A modular data plug needs 40 million of these a year. Each carries 1.5 A from one insulated wire to a spring in the jack, which presses with about 1 N and touches 1.5 mm ahead of the slot's centre.

The datum is the groove's floor at the centre of the contact's slot. The slot is 1.5 mm long and 0.45 mm wide, in polycarbonate. Ribs on alternate sides, at the centre and 0.6 mm ahead and behind, leave 0.29 mm between their faces. The groove is 0.56 mm wide and runs 1.9 mm ahead.

The wire's passage lies 2.23 to 3.40 mm inside the datum. It must stay open until the crimp.

As delivered, the mating edge stands 1.40 mm outside the datum. A hand tool then pushes it in once, to 0.40 mm, and it must stay there for good. Expect 500 matings, indoors.

The jack provides the spring force, so the contact can be a stiff flat blade. I choose 0.35 mm C260 brass, which the slot's ribs squeeze by 0.03 mm a side.

It is blanked from strip and coined, then plated with nickel and gold, thick only on the mating edge. Plating comes last because that edge is a cut face.

The head is 0.4 mm high, so it seats on the groove's floor at the height asked. It reaches 1.7 mm ahead of the slot's centre, with a 0.35 mm radius where the spring touches.

The shank is 1.4 mm long and carries 1.5 / 0.49 = 3.1 A/mm2. Barbs at both ends bite 0.12 mm. They start 2.15 mm from the edge, so they already sit 0.75 mm inside the slot as delivered.

Three tines end 3.6 mm from the edge: 0.03 mm short of the passage at first, 0.97 mm into it after the crimp. Bevels on alternate faces make them straddle the copper.

CAD program (OpenSCAD, mm):

```openscad
// Contact.

$fn = 96;

BLADE_T = 0.35;
CROWN_R = 0.35;
BLADE_L = 2.4;
HEAD_H = 0.4;
SHANK_L = 1.4;
BLADE_H = 3.6;
TINE_H = 0.75;
TINE_PITCH = 0.6;
VALLEY_R = 0.14;
BARB_Z = 2.15;
BARB_H = 0.25;
BARB_OUT = 0.17;
// coined on alternate faces, so that the points straddle the conductor
TINE_BEVEL = 25;
TINE_LAND = 0.05;
TINES = [[-TINE_PITCH, 1], [0, -1], [TINE_PITCH, 1]];  // place, and the side of the bevel

eps = 0.01;

// A closed outline from its right half.
function mirrored(half) = concat(
    half,
    [for (i = [len(half) - 1 : -1 : 0]) let (p = half[i]) if (p[0] != 0) [-p[0], p[1], p[2]]]
);

// The arc of radius r that replaces corner p between its neighbours a and b.
function fillet(a, p, b, r) =
    let (
        u = (a - p) / norm(a - p),
        v = (b - p) / norm(b - p),
        half = acos(u * v) / 2,
        centre = p + (u + v) / norm(u + v) * r / sin(half),
        start = p + u * r / tan(half) - centre,
        from = atan2(start[1], start[0]),
        sweep = sign(cross(p - a, b - p)) * (180 - 2 * half),
        n = ceil($fn * abs(sweep) / 360)
    )
    [for (i = [0 : n]) centre + r * [cos(from + sweep * i / n), sin(from + sweep * i / n)]];

function xy(p) = [p[0], p[1]];

// An outline of [x, y, corner radius] points, with its corners rounded.
function rounded(points) =
    let (n = len(points))
    [for (i = [0 : n - 1])
        each points[i][2] == 0
            ? [xy(points[i])]
            : fillet(xy(points[(i + n - 1) % n]), xy(points[i]), xy(points[(i + 1) % n]), points[i][2])];

// The gold edge lies on y = 0 with its crown toward -x, and the three tines point toward +y.
module contact_blank() {
    shank = SHANK_L / 2;

    linear_extrude(BLADE_T) {
        polygon(rounded(mirrored([
            [shank, 0, VALLEY_R],  // the head covers this corner on the left
            [shank, BARB_Z, 0],
            [shank + BARB_OUT, BARB_Z, 0],
            [shank + BARB_OUT, BARB_Z + BARB_H, 0],
            [TINE_PITCH, BLADE_H, 0],
            [TINE_PITCH / 2, BLADE_H - TINE_H, VALLEY_R],
            [0, BLADE_H, 0]
        ])));

        // head, run into the middle of the shank
        polygon(rounded([
            [shank - BLADE_L, 0, CROWN_R],
            [0, 0, 0],
            [0, HEAD_H, 0],
            [shank - BLADE_L, HEAD_H, 0]
        ]));
    }
}

// What is coined off a tine, from the upper face or the lower.
module bevel(x, side) {
    face = side > 0 ? BLADE_T : 0;
    depth = BLADE_T - TINE_LAND;
    run = depth / tan(TINE_BEVEL);

    translate([x, 0, 0])
        rotate([90, 0, 90])
            linear_extrude(TINE_PITCH, center = true)
                polygon([
                    [BLADE_H - run - eps / tan(TINE_BEVEL), face + side * eps],
                    [BLADE_H + eps, face + side * eps],
                    [BLADE_H + eps, face - side * (depth + eps * tan(TINE_BEVEL))]
                ]);
}

module contact() {
    difference() {
        contact_blank();
        for (tine = TINES)
            bevel(tine[0], tine[1]);
    }
}

contact();
```
